- Bearing for the fold of a drone's arm, which is swung by hand through 134° a few times a day.
- It sits in a glass-filled nylon knuckle, 35.6 mm high, with a reamed 8.0 mm bore right through. Two go into each knuckle, one from each end.
- An M5 steel bolt runs through both and stands still. It is an M5 x 60 socket screw, with its head seated 8.2 mm above the knuckle and its last 22 mm threaded.
- Datum: the knuckle's end face. Nothing may stand proud of it, as the fork's lugs are 0.2 mm away.
- With the arm unlocked, its weight puts about 5 N m across the pivot. Flight loads go elsewhere.
- Dust, spray and no regular greasing.
- Needed: 16,000 a year.

Glass-filled nylon turning on a steel bolt would wear its own bore, and a worn knuckle means a new hinge. A brass sleeve takes the rubbing, runs without regular grease and doesn't rust. C360 turns freely, so the bush is drilled, turned and parted off the bar in one chucking.

The outside is 8.08 mm, a 0.08 mm press into the knuckle. The bore is 5.1 mm for the M5 bolt. At 17.5 mm long, two bushes leave a 0.6 mm gap in the middle, so neither pushes the other out of the end face.

The 5 N m becomes about 280 N on each bush, with their centres 18 mm apart. Over 5 x 17.5 mm that is 3 MPa, which is light for brass. That needs plain shank all along, and the M5 x 60 has only 38 mm of it: its thread reaches 6 mm into the lower bush, where it would scrape the brass and leave 12 mm to carry nearly 6 MPa, as the centres are then only 15 mm apart and the load is 330 N. The bolt must be plain for 44 mm under its head before the hinge is built; an M5 x 70 cut to 60 mm will do. The end that enters first has a 0.4 mm chamfer.

The part in CadQuery (millimetres):

```python
"""Hinge bush."""

import cadquery as cq

EDGE = 0.4
BUSH_D = 8
BUSH_BORE = 5.1
BUSH_L = 17.5
PRESS = 0.04


def bush(outside, bore, length, edge=EDGE):
    sleeve = cq.Workplane("XY").circle(outside / 2).extrude(length)
    if edge:
        sleeve = sleeve.faces(">Z").edges().chamfer(edge)
    return sleeve.faces(">Z").workplane().hole(bore)


def make_hinge_bush():
    return bush(BUSH_D + 2 * PRESS, BUSH_BORE, BUSH_L)


result = make_hinge_bush()
```
